- The dark face of a toy robot's helmet, lit from behind by a 5 mm LED. One per toy, 100,000 a year.
- Datum: the ear axis, which lies in the head's seam; heights from it, depth forward.
- Opening in the head's front shell: 25 wide, from 7.3 below to 13 above the axis. A chin block fills its lower middle up to 3 below; a crest fills its upper middle down to 11.2 above.
- The shell is 1.8 thick, and its outside is 19 forward at the axis, curving back to both sides. A frame round the opening stands 0.8 further forward. The opening's edges flare by 0.6 degrees toward the front.
- A visor sweeps past outside, 20.3 from the axis at the middle.
- LED: 3 above the axis, tip at depth 7.6.
- The window is put in from inside the head. Children poke and pull at it, and it must not come out as a small part.

A child must not be able to pull this piece out, so it is wider than its hole. A tab on each side reaches about 1 mm past the opening behind the shell. Cement in a 0.04 gap in front of the tabs holds it against a push. Round the edge the gap is wider, from 0.06 at the back to 0.3 at the front in the middle, because the opening widens forward and the window narrows. The cement must therefore be a thick one that fills 0.3, not a thin solvent.

Polycarbonate passes the LED's light, takes a smoke tint and doesn't shatter when poked. Injection moulding gives the polished curved face directly.

The face follows the head and stands 0.3 proud of it, which leaves 1 mm to the visor at the middle. It lies 0.5 behind the front of the frame. It is 1.9 thick from front to back. A skirt about 1.3 thick runs back round the edge, giving the cement more depth at the sides than the face alone. The outline is notched for chin and crest, so the window can't be fitted upside down. The mould's gate goes under a tab, out of sight.

The part in FreeCAD (millimetres):

```python
"""Face window."""

import math
import FreeCAD as App
import Part
from FreeCAD import Vector

WALL = 1.8
DRAFT = 1
CORE_DRAFT = 0.6
CEMENT = 0.04
SKULL = [(-11.2, 15, 18, 2.1, 12.8, 2.5), (-7, 16.4, 18.7, 2.3, 14.6, 2.3), (0, 17, 19, 2.4, 16.5, 2.3), (6, 16.4, 18, 2.5, 16, 2.3), (11, 14.2, 15.4, 2.5, 13.8, 2.3), (15, 10.2, 11.2, 2.4, 10.2, 2.2), (17.4, 5, 6, 2.2, 5.5, 2.1)]
WINDOW = [(4, -7.3), (8, -6.4), (10.8, -3.8), (12.3, 0.5), (12.5, 6), (11.5, 9.8), (8.4, 12.6), (3.4, 13)]
CHIN_TOP = -3
CREST_LOW = 11.2
OPENING = [(3.2, CHIN_TOP), *WINDOW, (3.3, CREST_LOW)]
WINDOW_FOOT = 7.9


def rise(length, degrees=DRAFT):
    return length * math.tan(math.radians(degrees))


def polar(length, degrees):
    return length * math.cos(math.radians(degrees)), length * math.sin(math.radians(degrees))


def bearing(a, b):
    return math.degrees(math.atan2(b[1] - a[1], b[0] - a[0]))


def both_sides(half):
    return [*half, *[(-x, y) for x, y in reversed(half) if x]]


def widened(points, by):
    """A polygon with each side moved outward."""
    way = math.copysign(1, sum(p[0] * q[1] - q[0] * p[1] for p, q in zip(points, [*points[1:], points[0]])))
    corners = []
    for before, corner, after in zip([points[-1], *points], points, [*points[1:], points[0]]):
        m, n = (Vector(*polar(way, bearing(p, q) - 90)) for p, q in ((before, corner), (corner, after)))
        moved = Vector(*corner) + (m + n) * (by / (1 + m.dot(n)))
        corners.append((moved.x, moved.y))
    return corners


def ring(points, z):
    return Part.makePolygon([Vector(x, y, z) for x, y in [*points, points[0]]])


def prism(points, z0, z1, draft):
    """A polygon at z0, drawn to z1; it narrows by the draft."""
    return Part.makeLoft([ring(points, z0), ring(widened(points, -rise(abs(z1 - z0), draft)), z1)], True, True)


def block(x0, x1, y0, y1, z0, z1, draft):
    return prism([(x0, y0), (x1, y0), (x1, y1), (x0, y1)], z0, z1, draft)


def eased(rows, count):
    """Rows at even steps, on curves that pass through the given ones and never overshoot them."""
    steps = [max(math.dist(a[:2], b[:2]), math.dist(a[2:4], b[2:4]), abs(a[4] - b[4])) for a, b in zip(rows, rows[1:])]
    rates = [[(v - u) / h for u, v in zip(a, b)] for a, b, h in zip(rows, rows[1:], steps)]
    slopes = [rates[0], *([2 * p * q / (p + q) if p * q > 0 else 0 for p, q in zip(a, b)] for a, b in zip(rates, rates[1:])), rates[-1]]
    starts, out = [0], []
    for step in steps:
        starts.append(starts[-1] + step)
    for i in range(count):
        s = starts[-1] * i / (count - 1)
        k = max(j for j in range(len(steps)) if starts[j] <= s)
        t, h = (s - starts[k]) / steps[k], steps[k]
        out.append([(1 + 2 * t) * (1 - t) ** 2 * a + t * (1 - t) ** 2 * h * p + t * t * (3 - 2 * t) * b + t * t * (t - 1) * h * q for a, b, p, q in zip(rows[k], rows[k + 1], slopes[k], slopes[k + 1])])
    return out


def lining(rows, wall, closed):
    """The rows of the room inside a wall; closed says which ends have a wall too."""
    fine, out = [(complex(*r[:2]), complex(*r[2:4]), *r[4:]) for r in eased(rows, 241)], []
    for a, b, _, full in fine:
        along, middle = (b - a) / abs(b - a), (a + b) / 2
        seen = [((p - middle) / along, (q - middle) / along, depth) for p, q, depth, _ in fine]
        reach = lambda p: math.sqrt(wall**2 - p.imag**2)
        low = max(p.real + reach(p) for p, _, _ in seen if abs(p.imag) < wall)
        high = min(q.real - reach(q) for _, q, _ in seen if abs(q.imag) < wall)
        deep = min(depth - reach((p + q) / 2) for p, q, depth in seen if abs((p + q).imag) < 2 * wall)
        if high - low > 3 and deep > 1.5 and all(abs((p + q).imag) > 2 * wall - 0.1 for (p, q, _), shut in zip((seen[0], seen[-1]), closed) if shut):
            out.append((*(v for p in (middle + along * low, middle + along * high) for v in (p.real, p.imag)), deep, full))
    return [*out[:-3:6], out[-1]]


def hull(rows, wall=0, closed=(True, True), count=14):
    """Half of a smooth body, standing on z = 0. Each row is a rung across its outline (x, y, x, y), the depth over that
    rung and the fullness of the arch (2: an ellipse, 5: nearly square). With a wall: the room inside."""
    rows, wires = eased(lining(rows, wall, closed) if wall else rows, count), []
    ahead = Vector(rows[1][0] + rows[1][2] - rows[0][0] - rows[0][2], rows[1][1] + rows[1][3] - rows[0][1] - rows[0][3], 0)
    turn = math.copysign(1, Vector(rows[0][2] - rows[0][0], rows[0][3] - rows[0][1], 0).cross(ahead).z)
    for i, (ax, ay, bx, by, depth, full) in enumerate(rows):
        a, b = Vector(ax, ay, 0), Vector(bx, by, 0)
        along, pull = (b - a).normalize(), 8 * 2 ** (-1 / full) - 4
        up = Vector(0, 0, depth) + Vector(0, 0, turn).cross(along) * (rise(depth) * (1 - 2 * i / (count - 1)))  # both ends lean in
        lean = along * rise(depth, 2 * DRAFT)
        top = (a + b) * 0.5 + up
        poles = [a, a + (up + lean) * (pull / 3), top - (b - a) * (pull / 6), top + (b - a) * (pull / 6), b + (up - lean) * (pull / 3), b]
        arch = Part.BSplineCurve()
        arch.buildFromPolesMultsKnots(poles, (4, 2, 4), (0.0, 1.0, 2.0), False, 3)
        wires.append(Part.Wire([arch.toShape(), Part.LineSegment(b, a).toShape()]))
    return Part.makeLoft(wires, True, False, False, 8)


def stacked(rows, back):
    """Rungs of the front or back half of a body that is alike left and right."""
    return [(-half, z, half, z, *rest[2 * back : 2 * back + 2]) for z, half, *rest in rows]


def skull(back=False, wall=0):
    return hull(stacked(SKULL, back), wall, count=16)


def window_skin():
    pane = skull().translated(Vector(0, 0, 0.3)).common(prism(widened(both_sides(OPENING), -0.04), WINDOW_FOOT, 25, CORE_DRAFT)).Solids[0]
    tabs = skull(False, WALL).translated(Vector(0, 0, -CEMENT)).common(block(-13.5, 13.5, -1, 3.4, WINDOW_FOOT, 25, CORE_DRAFT)).Solids[0]  # tabs behind the frame
    return pane.fuse(tabs).removeSplitter()


def window_room():
    room = skull().translated(Vector(0, 0, -1.6)).common(prism(widened(both_sides(OPENING), -1.25), 2, 25, DRAFT)).Solids[0]
    return skull(False, WALL + 1.3).fuse(room)


result = window_skin().cut(window_room())
Part.show(result)
```
